- Stub axle for one side of a robot's wrist, with two motor leads coiled inside it.
- Datum: the wrist's flat side face; heights count outward.
- Wrist: Ø36 bore, four M3 threads on Ø43.
- Ball bearing 55 × 72 × 9 at 7 to 16 mm, in the forearm's cheek. A circlip for a 55 mm shaft, 2 mm thick, secures it.
- Between wrist and bearing the cheek's opening is Ø66.
- Leads of 5 and 4 mm coil inside the bearing's bore and go on into the wrist. The coil opens to 47.4 mm over the leads. A clamp for them needs two M3 threads, 15 mm apart and 19 mm off centre.
- Swing ±130°, radial load up to about 700 N.
- 200 a year.

The leads want the widest bore and the bearing fixes the outside. A 3 mm wall under the Ø55 seat gives a Ø49 bore, 0.8 mm clear of the opened coil. Under the circlip groove only 1.5 mm remains, so the ring is steel C45.

A Ø60 collar, 7 mm long, spaces the bearing from the wrist and passes the Ø66 opening with 3 mm to spare. Behind it a 3 mm spigot centres the ring in the wrist.

The floor is 4 mm thick with a Ø31 hole for the leads. Four M3 screws go through it from inside. Their 5.5 mm heads on Ø43 just fit in the Ø49 bore. Two tapped holes in the same floor hold the clamp, so the leads' plugs carry no pull.

The seat is 0.015 mm oversize for a light press. All diameters are turned, and the ring is blackened.

The model, in build123d:

```python
"""Hollow ring. z = 0 is the middle of the wrist; the wrist's side face, the datum, lies at z = 37, and +z points outward."""

import math
from collections import namedtuple
from build123d import *

LEAD_IN = 0.5
SPIGOT_PLAY = 0.03
PRESS = 0.015
PITCH = {2: 0.4, 3: 0.5, 4: 0.7, 5: 0.8, 6: 1, 8: 1.25, 10: 1.5, 16: 2}
CLEARANCE = {2: 2.4, 3: 3.4, 4: 4.5, 5: 5.5, 6: 6.6, 8: 9, 10: 11, 16: 18}
COUNTERBORE = {3: 6.5, 4: 8, 5: 10, 6: 11, 8: 15, 10: 18, 16: 33}
DRILL_POINT = 0.3  # height of a 118 degree point, in diameters
Round = namedtuple("Round", "start outside inside grooves recesses nose", defaults=((), (), None))  # steps (diameter, to); grooves outside and recesses inside (diameter, from, to); a cone at the end (diameter, length)
Holes = namedtuple("Holes", "face spots d depth kind through sink pitch", defaults=(None, None))


def top(z, x=0, y=0):
    return Plane((x, y, z), (1, 0, 0), (0, 0, 1))


def far(y, x=0, z=0):
    return Plane((x, y, z), (1, 0, 0), (0, 1, 0))


def polar(r, angle):
    return r * math.cos(math.radians(angle)), r * math.sin(math.radians(angle))


def ring(diameter, count, start=0):
    return [polar(diameter / 2, start + 360 * k / count) for k in range(count)]


def pair(dx, dy=0):
    return [(-dx / 2, -dy / 2), (dx / 2, dy / 2)]


def tapped(face, spots, m, depth, through=False, pitch=None, spot_face=None):
    return Holes(face, spots, m, depth, "tap", through, spot_face, pitch or PITCH[m])


def drilled(face, spots, d, depth, sink=None):
    return Holes(face, spots, d, depth, "drill", True, sink)


def bolted(face, spots, m, depth, sunk=0):
    """Clearance holes for socket screws, counterbored by sunk."""
    return drilled(face, spots, CLEARANCE[m], depth, (COUNTERBORE[m], sunk) if sunk else None)


def depths(holes):
    """How deep the full size goes; then diameter and depth of the drill that goes first."""
    if holes.kind == "tap":
        full = holes.depth + (2 * holes.pitch if holes.through else 0)
        return full, round(holes.d - holes.pitch + 0.01, 1), full + (1.6 if holes.through else 2.5) * holes.pitch
    full = holes.depth + (1 if holes.through else 0)
    return (full, holes.d - 0.2, full + 1) if holes.kind == "ream" else (full, holes.d, full)


def spigot(d):
    return d - SPIGOT_PLAY


def journal_of(bearing):
    return bearing.bore + PRESS


Race = namedtuple("Race", "bore outside width")
J5_BEARING = Race(55, 72, 9)
J5_BEARING_SEAT = 44
WRIST_HALF = 37
WRIST_ROOM_Y = (-23, 27)
RING_PILOT, RING_BORE, RING_CIRCLE, RING_FLOOR, RING_END, RING_WALL, SNAP_RING = 36, 31, 43, 4, 60, 3, (52, 2)  # DIN 471
RING_CLAMP_SCREWS = (19, 15)
RING_TAPS = tapped(far(WRIST_HALF), ring(RING_CIRCLE, 4, 45), 3, WRIST_HALF - WRIST_ROOM_Y[1], True)
RING_HOLES = bolted(top(WRIST_HALF + RING_FLOOR), RING_TAPS.spots, 3, RING_FLOOR)
RING_CLAMP_TAPS = tapped(RING_HOLES.face, [(RING_CLAMP_SCREWS[0], y) for _, y in pair(0, RING_CLAMP_SCREWS[1])], 3, RING_FLOOR, True)
SNAP_AT = J5_BEARING_SEAT + J5_BEARING.width
HOLLOW_RING = Round(WRIST_HALF - 3, [(spigot(RING_PILOT), WRIST_HALF), (J5_BEARING.bore + 5, J5_BEARING_SEAT), (journal_of(J5_BEARING), RING_END)],
                    [(RING_BORE, WRIST_HALF + RING_FLOOR), (J5_BEARING.bore - 2 * RING_WALL, RING_END)], [(SNAP_RING[0], SNAP_AT, SNAP_AT + SNAP_RING[1] + 0.15)])


def outline(*points):
    """A face through corners (x, y) or (x, y, radius)."""
    spots, ends = [Vector(p[0], p[1]) for p in points], []
    for k, point in enumerate(points):
        at = spots[k]
        back, on = (spots[k - 1] - at).normalized(), (spots[(k + 1) % len(spots)] - at).normalized()
        r, half = point[2] if len(point) > 2 else 0, math.radians(back.get_angle(on)) / 2
        crown = at + (back + on).normalized() * (r / math.sin(half) - r) if r else None
        ends.append((at + back * (r / math.tan(half)), crown, at + on * (r / math.tan(half))))
    edges = []
    for (start, crown, end), (following, _, _) in zip(ends, ends[1:] + ends[:1]):
        if crown is not None:
            edges.append(Edge.make_three_point_arc(start, crown, end))
        if (following - end).length > 1e-6:
            edges.append(Edge.make_line(end, following))
    face = Face(Wire(edges))
    return face if face.normal_at().Z > 0 else outline(*points[::-1])


def turned(face, profile, mode=Mode.ADD):
    """Revolves corners (radius, height) or (radius, height, corner radius) about the face's normal."""
    section = face.location * Plane.XZ.location * outline(*profile)
    return revolve(section, Axis(face.origin, face.z_dir), mode=mode)


def drill(*sets):
    tools = []
    for holes in sets:
        full, d, depth = depths(holes)
        r, (sink, sunk) = holes.d / 2, holes.sink or (0, 0)
        profile = [(0, 0)] + ([(sink / 2, 0), (sink / 2, -sunk)] if sunk else []) + [(r, -sunk), (r, -full)]
        profile += [(d / 2, -full), (d / 2, -depth)] if depth > full else []
        tool = turned(Plane.XY, profile + [(0, -depth - DRILL_POINT * d)], Mode.PRIVATE)
        tools += [holes.face.location * Pos(x, y) * tool for x, y in holes.spots]
    add(tools, mode=Mode.SUBTRACT)


def stepped(start, steps, way, nose=None):
    """The corners of an outside (way 1) or a bore (way -1), with every edge that stands proud chamfered."""
    points = []
    for k, (d, end) in enumerate(steps):
        before, after = (way * (d - steps[i][0]) > 0 if 0 <= i < len(steps) else True for i in (k - 1, k + 1))
        r, edge = d / 2, d / 2 - way * LEAD_IN
        points += [(edge, start), (r, start + LEAD_IN)] if before and d else [(r, start)]
        points += [(r, end - LEAD_IN), (edge, end)] if after and d else [(r, end)]
        start = end
    return points[:-2] + [(r, end - nose[1]), (nose[0] / 2, end)] if nose else points


def lathed(piece):
    turned(top(0), stepped(piece.start, piece.outside, 1, piece.nose) + stepped(piece.start, piece.inside, -1)[::-1])
    for d, z0, z1 in piece.grooves:
        sleeve(d, 2 * d, z0, z1, Mode.SUBTRACT)
    for d, z0, z1 in piece.recesses:
        sleeve(0, d, z0, z1, Mode.SUBTRACT)


def sleeve(bore, outside, z0, z1, mode=Mode.ADD):
    return turned(top(0), [(bore / 2, z0), (outside / 2, z0), (outside / 2, z1), (bore / 2, z1)], mode)


with BuildPart() as hollow:
    lathed(HOLLOW_RING)
    drill(RING_HOLES, RING_CLAMP_TAPS)

result = hollow.part
```
